The rear link of the camera lift needs a foot on the crawler's hull, and the lift's cable has to leave the hull beside it.

Datum: the middle of the hull's deck, in line with the hull's rear face (the edge between them has a 4 mm bevel); x to the right, y forward, z up.

- Link: 36 mm wide over its bushes, centred; pivot at y 20, z 17; foot radius 13 mm. It swings from 14° to 59° above level, towards the front, on an 8 x 50 mm pin.
- Cable: 5 mm, from a 9 mm hole at x 34, y 26. It leaves upward through an M12 x 1.5 gland. The hull holds 1 bar.
- Deck: 110 mm wide, free to y 87. M5 threads, 7.5 mm deep, at (±27, 44) and (±38, 9).

A knock on the camera makes the link pull with 1.3 kN, forward and 14° up. Wet and gritty; 120 a year.

Link foot and cable exit share one block of anodised 6061-T6, 108 x 58 x 52 mm, milled from solid.

A slot 36.4 mm wide, open to the front, gives the link 0.2 mm at each side. Behind it a 5 mm wall ties the cheeks together, 2 mm clear of the link's foot. The pin's hole is reamed through the solid before the slot is cut, so both cheeks line up. It is blind on the cable's side and ends 4.4 mm short of the cable's bore. The pin goes in from the other side, and an M4 set screw from the rear holds it.

The cable's bore has the gland's thread on top and an O-ring recess at the deck. Four M5 screws at about 5 kN each hold 3 kN by friction, against 1.3 kN of pull.

CAD program (CadQuery, mm):

```python
"""Rear block. The origin lies 210 mm ahead of the brief's datum and 50 mm below it; x points left, y to the rear, z up."""

import cadquery as cq

DECK = 50
TAIL_Y = 210
BLOCK_HALF, BLOCK_TOP, BLOCK_FRONT, BLOCK_EDGE, CLEVIS_HALF, CLEVIS_END = 54, 102, 152, 9, 18.2, 205
FRONT_CHAMFER, TAIL_CHAMFER = 19, 13
LIFT_GLAND = (-34, 184)
LINK_PIVOT = (190, 67)
PIN_D = 8
PIN_L = 50
PIN_SCREW_X = 21.6
BLOCK_SCREWS, BLOCK_SCREW_Z = [(s * x, y) for x, y in ((27, 166), (38, 201)) for s in (1, -1)], 69
GLAND_THREAD, PIN_SCREW_DEEP = 8, 9
GLAND_PITCH = 1.5
SMALL_SQUEEZED = 1.2

# Side view, intersected with the end view
side = (
    cq.Workplane("YZ")
    .polyline([
        (BLOCK_FRONT, DECK),
        (TAIL_Y, DECK),
        (TAIL_Y, BLOCK_TOP - TAIL_CHAMFER),
        (TAIL_Y - TAIL_CHAMFER, BLOCK_TOP),
        (BLOCK_FRONT + FRONT_CHAMFER, BLOCK_TOP),
        (BLOCK_FRONT, BLOCK_TOP - FRONT_CHAMFER),
    ])
    .close()
    .extrude(BLOCK_HALF, both=True)
)
end = (
    cq.Workplane("XZ", origin=(0, TAIL_Y, 0))
    .polyline([
        (-BLOCK_HALF, DECK),
        (BLOCK_HALF, DECK),
        (BLOCK_HALF, BLOCK_TOP - BLOCK_EDGE),
        (BLOCK_HALF - BLOCK_EDGE, BLOCK_TOP),
        (-BLOCK_HALF + BLOCK_EDGE, BLOCK_TOP),
        (-BLOCK_HALF, BLOCK_TOP - BLOCK_EDGE),
    ])
    .close()
    .extrude(TAIL_Y - BLOCK_FRONT)
)
block = side.intersect(end)

# Clevis
clevis = (
    cq.Workplane("XY", origin=(0, BLOCK_FRONT, DECK))
    .box(2 * CLEVIS_HALF, CLEVIS_END - BLOCK_FRONT, BLOCK_TOP - DECK, centered=(True, False, False))
)
block = block.cut(clevis)

# Counterbored M5 screws
block = (
    block.copyWorkplane(cq.Workplane("XY", origin=(0, 0, BLOCK_TOP)))
    .pushPoints(BLOCK_SCREWS)
    .cboreHole(5.5, 10, BLOCK_TOP - BLOCK_SCREW_Z)
)

# Lift gland: M12 x 1.5 from the top, with its runout, and a seal recess in the underside
gland_top = cq.Workplane("XY", origin=(*LIFT_GLAND, BLOCK_TOP))
gland_foot = cq.Workplane("XY", origin=(*LIFT_GLAND, DECK))
block = (
    block
    .cut(gland_top.circle(12 / 2).extrude(-(GLAND_THREAD + 2)))
    .cut(gland_top.circle((12 - GLAND_PITCH) / 2).extrude(-(GLAND_THREAD + 2 + 2 * GLAND_PITCH)))
    .cut(gland_foot.circle(15 / 2).extrude(SMALL_SQUEEZED))
    .cut(gland_foot.circle(8 / 2).extrude(BLOCK_TOP - DECK - GLAND_THREAD))
)

# Link pin: access bore, then the reamed bore with its runout
pin_start = PIN_L / 2 + 2
pin_mouth = cq.Workplane("YZ", origin=(pin_start, *LINK_PIVOT))
block = (
    block
    .cut(cq.Workplane("YZ", origin=(BLOCK_HALF, *LINK_PIVOT)).circle(9 / 2).extrude(pin_start - BLOCK_HALF))
    .cut(pin_mouth.circle((PIN_D + 0.02) / 2).extrude(-(PIN_L + 2)))
    .cut(pin_mouth.circle((PIN_D + 0.02) / 2 - 0.1).extrude(-(PIN_L + 2 + 0.6)))
)

# M4 pin screw from the tail
screw_mouth = cq.Workplane("XZ", origin=(PIN_SCREW_X, TAIL_Y, LINK_PIVOT[1]))
block = (
    block
    .cut(screw_mouth.circle(4.5 / 2).extrude(PIN_SCREW_DEEP))
    .cut(screw_mouth.circle(4 / 2).extrude(TAIL_Y - LINK_PIVOT[0] - 3))
)

result = block
```
